We need the middle piece of a robot's forearm, 400 mm long between its joint faces; 800 a year. Datum is the rear joint face. There the arm offers a 226 mm bore, free for 32 mm to the rear, and sixteen M10 threads on a 262 mm circle in a 284 mm flange. At the front the wrist housing, 238 mm across, has a spigot of 165.84 mm, 5 mm long, and twelve M10 threads on a 192 mm circle. On both circles the vertical centreline runs midway between two threads. A 38 mm shaft runs through the middle at 3,000 rpm. It needs a 6010 bearing (50 x 80 x 16 mm) from 3 mm behind the datum to 13 mm ahead of it, free to shift 2 mm either way. Bending at the rear joint is 2.4 kN m at rest and about double in braking; torque is 2.9 kN m. Every kilogram here loads the shoulder. We have a foundry, but heat treatment is done outside.

Mass and stiffness decide this piece, so it is a tube in A356, sand-cast round a core and treated to T6 before machining.

The tube is 238 mm outside, in line with the wrist, with a 10 mm wall. Its section modulus is 392,000 mm³, so 4.8 kN m gives only 12 MPa. The wall is there for stiffness and sound casting.

At the rear an 18 mm flange takes the arm's screws from outside, and a 5 mm spigot of 225.84 mm centres it. On a raw cast face the screw heads would bear unevenly, bend their screws and lose preload as the high spots settle. So that side of the flange is cast with 3 mm of stock and turned flat, back to 18 mm. The cut stops 1.5 mm outside the tube, so that it can't thin the wall. At the front the housing's threads lie within the tube's width. I turn that flange inward: 20 mm thick, with a 166 mm register and screw heads inside the tube. Their seats are faced through the 150 mm opening.

Three 14 mm spokes carry a 104 mm hub for the steady bearing. Its seat is 20 mm deep for a 16 mm bearing, which gives room for the 2 mm either way. A bore only 0.006 mm under the 80 mm ring could grip it and keep it from shifting, so the seat is bored to 80 H7 (80.000 to 80.030 mm).

CAD program (CadQuery, mm):

```python
"""Arm extension."""

import math
import cadquery as cq

EXTENSION_LENGTH = 400
LEAD_IN = 1
CLEARANCE = {10: 11}

ARM_FLANGE_D = 284
ARM_REGISTER = 226
TUBE_D, TUBE_WALL, TUBE_BORE, TUBE_REGISTER, TUBE_FLANGE_T = 238, 10, 150, 166, 18
HOUSING_GRIP = 20  # inside the extension
STEADY_FACE, STEADY_HUB, STEADY_SPOKE, STEADY_HEIGHT = -5, 104, 14, 28  # the bearing in the extension that keeps the long shafts from whirling
BEARINGS = {"6010": (50, 80, 16)}
STEADY_PLAY = 0.015  # the middle of H7, in which the steady bearing's outer ring can shift
SPIGOT_PLAY = 0.16

r, inner = TUBE_D / 2, TUBE_D / 2 - TUBE_WALL
throat = ARM_REGISTER / 2 - 7
spigot = (ARM_REGISTER - SPIGOT_PLAY) / 2
register = TUBE_REGISTER / 2
seat = EXTENSION_LENGTH - HOUSING_GRIP
seat_r = 212 / 2
cast_seat = seat - 3
cast_flange = TUBE_FLANGE_T + 3
turned = r + 1.5  # the arm screw seats are turned, and stop short of the tube
diagonal = math.sqrt(2)

# The bore widens from the throat to the tube, with both bends rounded to 10
slope = math.atan2(inner - throat, 40 - 18)
back = 10 * math.tan(slope / 2)
dx, dz = back * math.sin(slope), back * math.cos(slope)

tube = (
    cq.Workplane("XZ")
    .moveTo(throat, -5)
    .lineTo(spigot - LEAD_IN, -5)
    .lineTo(spigot, -5 + LEAD_IN)
    .lineTo(spigot, 0)
    .lineTo(ARM_FLANGE_D / 2, 0)
    .lineTo(ARM_FLANGE_D / 2, TUBE_FLANGE_T)
    .lineTo(turned, TUBE_FLANGE_T)
    .lineTo(turned, cast_flange + 2 - math.sqrt(2**2 - 0.5**2))
    .threePointArc((r + 2 - diagonal, cast_flange + 2 - diagonal), (r, cast_flange + 2))
    .lineTo(r, EXTENSION_LENGTH)
    .lineTo(register + LEAD_IN, EXTENSION_LENGTH)
    .lineTo(register, EXTENSION_LENGTH - LEAD_IN)
    .lineTo(register, EXTENSION_LENGTH - 6)
    .lineTo(TUBE_BORE / 2, EXTENSION_LENGTH - 6)
    .lineTo(TUBE_BORE / 2, seat)
    .lineTo(seat_r, seat)
    .lineTo(seat_r, cast_seat)
    .lineTo(inner - 2, cast_seat)
    .threePointArc((inner - 2 + diagonal, cast_seat - 2 + diagonal), (inner, cast_seat - 2))
    .lineTo(inner, 40 + back)
    .tangentArcPoint((inner - dx, 40 - dz), relative=False)
    .lineTo(throat + dx, 18 + dz)
    .tangentArcPoint((throat, 18 - back), relative=False)
    .close()
    .revolve(360, (0, 0, 0), (0, 1, 0))
)

# Steady bearing's hub on three spokes
web_height = STEADY_HEIGHT - 3
spoke_start, spoke_end = 45, ARM_REGISTER / 2 - 3
hub = cq.Workplane("XY", origin=(0, 0, STEADY_FACE)).circle(STEADY_HUB / 2).extrude(web_height)
spokes = (
    cq.Workplane("XY", origin=(0, 0, STEADY_FACE))
    .polarArray((spoke_start + spoke_end) / 2, 0, 360, 3)
    .rect(spoke_end - spoke_start, STEADY_SPOKE)
    .extrude(web_height)
)

# Steady bearing and shaft way
bearing_r = (BEARINGS["6010"][1] + STEADY_PLAY) / 2
shoulder = STEADY_FACE + BEARINGS["6010"][2] + 4
steady_bore = (
    cq.Workplane("XZ")
    .polyline([
        (0, STEADY_FACE),
        (bearing_r + 0.5, STEADY_FACE),
        (bearing_r, STEADY_FACE + 0.5),
        (bearing_r, shoulder),
        (72 / 2, shoulder),
        (72 / 2, shoulder + 6),
        (0, shoulder + 6),
    ])
    .close()
    .revolve(360, (0, 0, 0), (0, 1, 0))
)

wrist_screws = (
    cq.Workplane("XY", origin=(0, 0, seat - 1))
    .polarArray(192 / 2, 15, 360, 12)
    .circle(CLEARANCE[10] / 2)
    .extrude(HOUSING_GRIP + 2)
)
arm_screws = (
    cq.Workplane("XY", origin=(0, 0, -1))
    .polarArray(262 / 2, 11.25, 360, 16)
    .circle(CLEARANCE[10] / 2)
    .extrude(TUBE_FLANGE_T + 2)
)

result = (
    tube.union(hub.union(spokes))
    .cut(steady_bore)
    .cut(wrist_screws)
    .cut(arm_screws)
)
```
